Between a humanoid robot's pelvis and trunk sits a piece that turns with the waist and carries the trunk's universal joint. Measure from the output face of the yaw drive below it, which has six M4 threads on a 40 mm circle and peaks at 85 N m. The drive stands in a sleeve 104 mm across that ends 1 mm under that face.

The joint's cross is 54 mm long fore and aft, with its centre 59 mm up. It rolls in two ball bearings, 21 mm outside and 7 wide, whose outer faces lie 36.5 mm ahead and behind. They take up to 2.5 kN downward together. A holder for the tilt links bolts on in front, on a face 36.5 mm ahead and 17.5 mm up, with two M5 at 6.5 mm and two 6 mm dowels at 16 mm to each side. A 7 mm cable bundle runs up the axis. 200 a year.

The piece is round below and has two upright lugs above, so it is turned from 6061-T6 bar and the lugs are then milled. One piece keeps the bearings square to the drive.

The disc is 102 mm across and covers the sleeve's mouth. The lugs stand 55 mm apart, which leaves 0.5 mm at each end of the cross. They are 9 mm thick and hold the bearings in seats bored from outside against a lip.

Yaw torque bends them edgewise. Across bearings 66 mm apart, 85 N m makes 1.3 kN sideways on each lug, 37 mm above the base block. A width of 39 mm gives a section modulus of 2,280 mm³ and about 21 MPa, so the lugs are stiff rather than highly stressed.

The base block is 22 mm high, which gives the holder's screws and dowels solid metal. The drive's screws are sunk into it, with 9 mm left under their heads. A 13 mm hole passes the cables.

The part in build123d (millimetres):

```python
"""Turntable."""

import math
from types import SimpleNamespace
from typing import NamedTuple
from build123d import *

TURNTABLE_Z = 1034
WAIST_Z = 1093
CROSS_BEARING = (12, 21, 7)
LUG_T = 9
WAIST_CROSS = (33.5, 27)
PRESS = 0.02
GAP = 0.5
PITCH = {2: 0.4, 3: 0.5, 4: 0.7, 5: 0.8, 6: 1.0}
CORE = {2: 1.6, 3: 2.5, 4: 3.3, 5: 4.2, 6: 5.0}
CLEARANCE = {2: 2.4, 2.9: 3.4, 3: 3.4, 4: 4.5, 5: 5.5, 6: 6.6}
CAP_HEAD = {2: 3.8, 2.9: 5.5, 3: 5.5, 4: 7, 5: 8.5, 6: 10}
FLAT_HEAD = {3: 6.72, 4: 8.96}
SHIELD_T = 3.2
SPREAD = 0.58
COIL_PLAY = 0.3


def drive_size(**sizes):
    """A drive's sizes, with the depth of each station behind its output face."""
    s = SimpleNamespace(**sizes)
    s.gearing = s.name
    s.cross_back = s.cross_front + s.cross[2]
    s.web = s.cross_back + s.gear[2]
    s.motor = s.web + s.bearing[2] + 1
    s.shield = s.motor + s.bay[1]
    s.shield_back = s.shield + s.bearing[2] + 1
    s.plate = s.shield_back - SHIELD_T
    s.stack_back = s.plate - GAP - s.winding
    s.stack = s.stack_back - s.stator[2]
    s.disc_back = s.stack - s.winding - GAP
    s.board = s.shield_back + 3
    s.back = s.length - 4
    s.band = s.shield + 3
    s.flange = s.cross_front + 2
    s.split = (s.cross[0] + s.cross[1]) / 2
    s.room = s.bay[0] + 0.6
    s.rim = min((s.room + s.d) / 4, s.d / 2 - 2.05)
    s.dome = 2 * s.rim - 4.4
    s.behind = max(2.5, s.cable - 2)
    s.way = s.length + (s.behind - 2.4) / 2
    s.socket = s.board_d / 2 - 6
    s.reader = s.rotor_ring / 2 + 0.5      # the rotor's angle chip lies over the edge of its ring
    s.half = (s.length + s.behind + s.idler[2] + GAP) / 2
    s.ear = s.half + GAP
    s.bundle = (2 * SPREAD + 1) * s.lead
    s.pan = s.pan or s.dome      # outside of the rim round the coil
    s.lid = s.length + s.lead + COIL_PLAY
    s.coil = (s.length + s.lid) / 2
    return s


LARGE = drive_size(name="Large", d=100, nose=(90, 38), length=81, cross=(50, 80, 13), cross_front=6, thread=(82, 1), gear=(68, 76, 18), ratio=25,
                   bearing=(17, 26, 5), bay=(85, 22), stator=(78, 52, 17), winding=2, bell=(84, 81), tube=(12, 10), bolt=6, circle=40, bolt_depth=13, side=4, side_holes=12,
                   cover_screws=4, port=9, board_d=64, idler=(20, 32, 7), cap=(50, 9.5), collar=2, cable=6, lead=1.7, pan=82, rated=50, peak=150,
                   play=0.1, lobe=(8.4, 6), flats=15.6, poles=20, rotor_ring=23, output_ring=20,
                   types=("RB5013", "6803", "6804"), grams=dict(cross=270, ring=120, carrier=360, sun=12, stator=310, magnet=105, encoder=(1.8, 1.8)))
MEDIUM = drive_size(name="Medium", d=76, nose=None, length=64, cross=(50, 66, 8), cross_front=4, thread=(68, 0.75), gear=(57, 63, 14), ratio=25,
                    bearing=(15, 21, 4), bay=(64, 18), stator=(57, 36, 13), winding=1.5, bell=(63, 60.4), tube=(10, 8), bolt=4, circle=40, bolt_depth=9, side=3, side_holes=12,
                    cover_screws=6, port=8, board_d=64, idler=(20, 27, 4), cap=(50, 8), collar=2, cable=4, lead=1.3, pan=None, rated=20, peak=60,
                    play=0.08, lobe=(6.4, 5), flats=13.6, poles=20, rotor_ring=LARGE.rotor_ring, output_ring=LARGE.output_ring,
                    types=("RA5008", "6702", "6704"), grams=dict(cross=80, ring=55, carrier=170, sun=7, stator=135, magnet=62, encoder=(2.3, 2.1)))
ADD, CUT, KEEP = Mode.ADD, Mode.SUBTRACT, Mode.INTERSECT
AHEAD = (0, -1, 0)
ALONG = {"x": Plane.YZ, "y": Plane.XZ, "z": Plane.XY}


def frame(origin, z, x=None):
    return Location(Plane(origin=origin, z_dir=z, x_dir=x))


def chain(ends):
    """A face from (start, middle of an arc or None, end) of each corner, joined by lines."""
    edges = []
    for (a, middle, b), (c, _, _) in zip(ends, ends[1:] + ends[:1]):
        edges += [Edge.make_three_point_arc(a, middle, b)] if middle is not None else []
        edges += [Edge.make_line(b, c)] if (c - b).length > 1e-5 else []
    face = Face(Wire(edges))
    return face if face.normal_at().Z > 0 else -face


def outline(*points):
    """A polygon of (u, v), or (u, v, radius) where the corner is round."""
    ends = []
    for before, here, after in zip(points[-1:] + points[:-1], points, points[1:] + points[:1]):
        p = Vector(*here[:2])
        if len(here) == 2:
            ends.append((p, None, p))
            continue
        a, b = (Vector(*before[:2]) - p).normalized(), (Vector(*after[:2]) - p).normalized()
        half = math.acos(a.dot(b)) / 2
        ends.append((p + a * (here[2] / math.tan(half)), p + (a + b).normalized() * (here[2] / math.sin(half) - here[2]), p + b * (here[2] / math.tan(half))))
    return chain(ends)


def both_sides(*half):
    """The points of an outline's right half, then their mirror images."""
    return (*half, *((-p[0], *p[1:]) for p in half[::-1] if p[0]))


def box(u0, u1, v0, v1, r=0):
    return outline(*[(*p, r) if r else p for p in ((u0, v0), (u1, v0), (u1, v1), (u0, v1))])


def prism(along, sketch, start, end):
    """along "x": the sketch is (y, z); "y": (x, z); "z": (x, y); or a place, along whose z it runs."""
    plane = ALONG[along] if isinstance(along, str) else Plane(along)
    way = -plane.z_dir if along == "y" else plane.z_dir
    return Solid.extrude((plane * sketch).translate(way * start), way * (end - start))


def slab(along, sketches, start, end, mode=ADD):
    add([prism(along, s, start, end) for s in (sketches if isinstance(sketches, list) else [sketches])], mode=mode)


def spun(*points):
    """(diameter, z) or (diameter, z, radius), revolved about z."""
    return Solid.revolve(Plane.XZ * outline(*[(p[0] / 2, *p[1:]) for p in points]), 360, Axis.Z)


def lathe(*points, mode=ADD):
    revolve(Plane.XZ * outline(*[(p[0] / 2, *p[1:]) for p in points]), Axis.Z, mode=mode)


def bore(places, *points):
    """Holes of a section (diameter, z) from the top down, at each place."""
    tool = spun((0, points[0][1]), *points, *([(0, points[-1][1])] if points[-1][0] else []))
    add([tool.moved(p) for p in places], mode=CUT)


def drill(places, d, top, bottom, blind=False):
    bore(places, (d, top), (d, bottom), *([(0, bottom - 0.3 * d)] if blind else []))


def on_circle(d, z, angles):
    return [Rot(0, 0, a) * Pos(d / 2, 0, z) for a in angles]


def every(count, first=0):
    return [first + 360 * k / count for k in range(count)]


def facing(way, *points):
    return [frame(p, way) for p in points]


class Dowels(NamedTuple):
    """Pins that carry the shear across a bolted face. Each place lies in that face, at the pin's middle."""
    d: float
    length: float
    places: list


def ream(pins, place=Pos(), play=0):
    """Blind holes on both sides of the face; the piece that comes off the pins has play."""
    d, deep = pins.d + play, pins.length / 2 + 1
    add([spun((0, deep + 0.3 * d), (d, deep), (d, -deep), (0, -deep - 0.3 * d)).moved(place * p) for p in pins.places], mode=CUT)


class Screws(NamedTuple):
    """A set of screws. Each place lies under a head (on top of a flat one), its z out of the work; grip is what the shank passes before the thread."""
    head: str
    d: float
    length: float
    grip: float
    places: list

    def moved(self, by):
        return self._replace(places=[by * p for p in self.places])

    def seen_from(self, place):
        return self.moved(place.inverse())


def clear(s, sunk=0, past=0.01):
    """Clearance holes, countersunk for flat heads; sunk: how far a counterbore or a deep countersink runs up from the head."""
    hole, head = CLEARANCE[s.d], CAP_HEAD[s.d] + 1
    top = [(FLAT_HEAD[s.d] + 2 * sunk + 0.6, sunk + 0.3), (hole, (hole - FLAT_HEAD[s.d]) / 2)] if s.head == "Flat" else [(head, sunk), (head, 0), (hole, 0)] if sunk else [(hole, 0.01)]
    bore(s.places, *top, (hole, -s.grip - past))


def tap(s, through=0):
    """Tapped holes: blind, with the tap drill running on, or through a wall so thick."""
    if s.head == "Tapping":
        drill(s.places, 2.3, -s.grip + 0.01, -s.length - 0.4)
    elif through:
        drill(s.places, s.d, -s.grip + 0.01, -s.grip - through - 0.01)
    else:
        thread = -s.length - 1.5 * PITCH[s.d]
        bore(s.places, (s.d, -s.grip + 0.01), (s.d, thread), (CORE[s.d], thread), (CORE[s.d], thread - 2 * PITCH[s.d]), (0, thread - 2 * PITCH[s.d] - 0.3 * CORE[s.d]))


LENGTHS = (5, 6, 8, 10, 12, 14, 16, 18, 20, 22, 25, 30, 35, 40)


def longest(most):
    return max(n for n in LENGTHS if n <= most)


def output_screws(s, grip):
    """Through a link and the output flange into the planet carrier."""
    return Screws("Cap", s.bolt, longest(grip + s.flange + s.bolt_depth - 1), grip, on_circle(s.circle, grip, every(6)))


def cross_seat(places, reach, sizes=CROSS_BEARING):
    """Seats for the bearings of a cross, bored from outside into lugs that begin so far from its centre."""
    _, outside, wide = sizes
    bore(places, (outside - PRESS, reach + LUG_T + 3), (outside - PRESS, reach + LUG_T - wide), (outside - 3, reach + LUG_T - wide), (outside - 3, reach - 0.2))


TURNTABLE_SCREWS = output_screws(MEDIUM, 9)
LUG_FACE = WAIST_CROSS[1] + GAP + LUG_T
HOLDER_SCREWS = Screws("Cap", 5, 20, 11, facing((0, -1, 0), *[(x, -LUG_FACE - 11, 17.5) for x in (-6.5, 6.5)]))
HOLDER_DOWELS = Dowels(6, 14, facing(AHEAD, *[(x, -LUG_FACE, 17.5) for x in (-16, 16)]))


def make_turntable_blank():
    with BuildPart() as part:
        lathe((0, 0), (101, 0), (102, 0.5), (102, 7), (96, 11), (86, 11), (86, WAIST_Z - TURNTABLE_Z + 20), (0, WAIST_Z - TURNTABLE_Z + 20))
    return part.part


blank, centre, inner = make_turntable_blank(), WAIST_Z - TURNTABLE_Z, WAIST_CROSS[1] + GAP
front = outline(*both_sides((60, 0), (60, 11), (38, 11, 8.5), (19.5, 23, 8.5), (19.5, centre + 19.5, 19.5)))
with BuildPart() as part:
    add(blank)
    slab("y", front, -60, 60, KEEP)
    slab("x", box(-inner, inner, 22, 120, 6.5), -60, 60, CUT)
    slab("z", [box(-60, 60, LUG_FACE, 60), box(-60, 60, -60, -LUG_FACE)], 11, 120, CUT)
    cross_seat(facing((0, 1, 0), (0, 0, centre)) + facing((0, -1, 0), (0, 0, centre)), inner)
    clear(TURNTABLE_SCREWS, sunk=25)
    drill([Pos(0, 0, 0)], 13, 30, -1)
    tap(HOLDER_SCREWS)
    ream(HOLDER_DOWELS)

result = part.part
```
